In a pallet truck's lift linkage a push rod ends in an eye between two lever arms. To level the fork, a fitter takes this pin out, turns the eye and puts the pin back, all on the assembled truck.

Distances run along the pin from the outer face of the first arm:
- The arms are 12 mm thick with 25 mm holes; the second arm's outer face is at 66. Welding may add up to 2.5 mm.
- The eye is 40 mm wide, centred between the arms, with a dry composite bush for a 25 mm pin.
- Fixed cheeks stand at -12 and at 78. The pin can leave past the first one when the forks are down. At the second there is no room for pliers along the axis.
- The rod pushes with 37 kN, 500,000 times, while the eye swings on the pin.

We need 600 a year.

Access decides the fastening. A circlip needs pliers from the end, and there a cheek is in the way. An E-clip is pushed on and off sideways, so the pin has a 19 mm groove for one.

The groove starts at 69 mm. Shims fill what the arms leave. The pin ends at 73.8, 4 mm short of the cheek. At the other end a head 31 mm across and 4 thick stops it, with 8 mm free behind.

The load runs from a 40 mm eye into arms centred 54 apart, so the bending moment is 18.5 kN x 17 mm = 315 N m. On a 24.95 mm shank that is 206 MPa, many times over. So it is 42CrMo4, turned, then quenched and tempered. The deep groove lies outside the arms and carries none of this.

The dry bush needs a hard, smooth partner: the shank is ground and hard-chromed.

CAD program (OpenSCAD, mm):

```openscad
// Setting pin. At the rod's heel. Its clip comes off sideways beside the cheek,
// so that the rod's eye can be freed and turned to level the fork.

$fn = 96;

PLAY = 0.05;
MAIN_PIN = 25;
ROD_EYE_W = 40;
PIN_PLAY = 3;
LUG_T = 12;
LUG_Y = (ROD_EYE_W + LUG_T) / 2 + 1;
CLEVIS = 2 * LUG_Y + LUG_T;

// The end of a pin: a clip's groove that begins at z = start, a land and a chamfer.
function grooved(size, groove, width, start) =
    let (r = (size - PLAY) / 2)
    [
        [r, start],
        [groove / 2, start],
        [groove / 2, start + width],
        [r, start + width],
        [r, start + width + 2],
        [r - 1, start + width + 3]
    ];

function headed(size, grip, groove, width, play = PIN_PLAY) =
    let (end = grooved(size, groove, width, grip + play))
    [
        [0, -4],
        [size / 2 + 2.5, -4],
        [size / 2 + 3, -3.5],
        [size / 2 + 3, 0],
        [(size - PLAY) / 2, 0],
        each end,
        [0, end[len(end) - 1][1]]
    ];

SETTING_PIN = headed(MAIN_PIN, CLEVIS, 19, 1.8);

// Revolves the half section (radius, z) about z.
module spun(points) {
    rotate_extrude()
        polygon(points);
}

spun(SETTING_PIN);
```
